A cable has to enter the dry camera drum of an underwater drone through this fitting, with sea water at 10 bar outside; 150 are needed a year. The drum's aluminium wall is 14 mm thick there, and its hole, from the outer face inward, has a seat 12 mm across and 1.1 mm deep for an 8 × 1.5 O-ring, then 8.4 mm of plain bore to a depth of 6 mm, then an M8 × 1 thread to the inside. The cable is 5 mm across with a 3 mm bundle of cores, the fitting must come out again with a spanner, and a bracket comes within 9.5 mm of the hole's axis.

Water can creep along a cable's cores, so the cable is cast in epoxy inside a hollow bolt.

The potting cup is 6.4 mm across and 12 mm deep. It holds 11.5 mm of jacket, 2.3 cable diameters. From there a 4.5 mm bore takes only the cores, and its step supports the epoxy against the water. The cup reaches 4 mm into the stem and the thread starts at 5.5 mm, so thread and cup never thin the same wall.

The head is 14 mm across, so it covers the O-ring's seat and clears the bracket by 2.5 mm. It is 8 mm high. Flats 12 mm apart cover its outer 5 mm, so the face on the seat stays a full circle. The stem is 13 mm long and ends 1 mm inside the wall.

It is turned from 6061-T6, the drum's own metal, and anodised; the flats are milled.

The model, in FreeCAD:

```python
"""Drum penetrator. A hollow bolt that a cable is potted in. Its head bears on z = 0 and its stem points to +z."""

import FreeCAD as App
import Part
from FreeCAD import Vector

DRUM_PENETRATOR = (8, 1, 13, 5.5, 14, 8, 12, 4.5, 6.4, 12)
FLATS_H = 5                                     # spanner flats on a penetrator's head
SIDES = (1, -1)

d, pitch, stem, _, head_d, head_h, flats, bore, cup_d, cup_h = DRUM_PENETRATOR
bottom = Vector(0, 0, -head_h)

bolt = Part.makeCylinder(head_d / 2, head_h, bottom)
bolt = bolt.fuse(Part.makeCylinder(d / 2, stem)).removeSplitter()
bolt = bolt.makeChamfer(0.6 * pitch, [e for e in bolt.Edges if abs(e.CenterOfMass.z - stem) < 1e-4])
bolt = bolt.makeChamfer(0.5, [e for e in bolt.Edges if abs(e.CenterOfMass.z + head_h) < 1e-4])

cuts = [
    Part.makeCylinder(bore / 2, head_h + stem, bottom),
    Part.makeCylinder(cup_d / 2, cup_h, bottom),
]
for s in SIDES:
    y = s * (flats + head_d) / 2 - head_d / 2
    cuts.append(Part.makeBox(head_d, head_d, FLATS_H, Vector(-head_d / 2, y, -head_h)))
for c in cuts:
    bolt = bolt.cut(c)

result = bolt.removeSplitter()
Part.show(result)
```
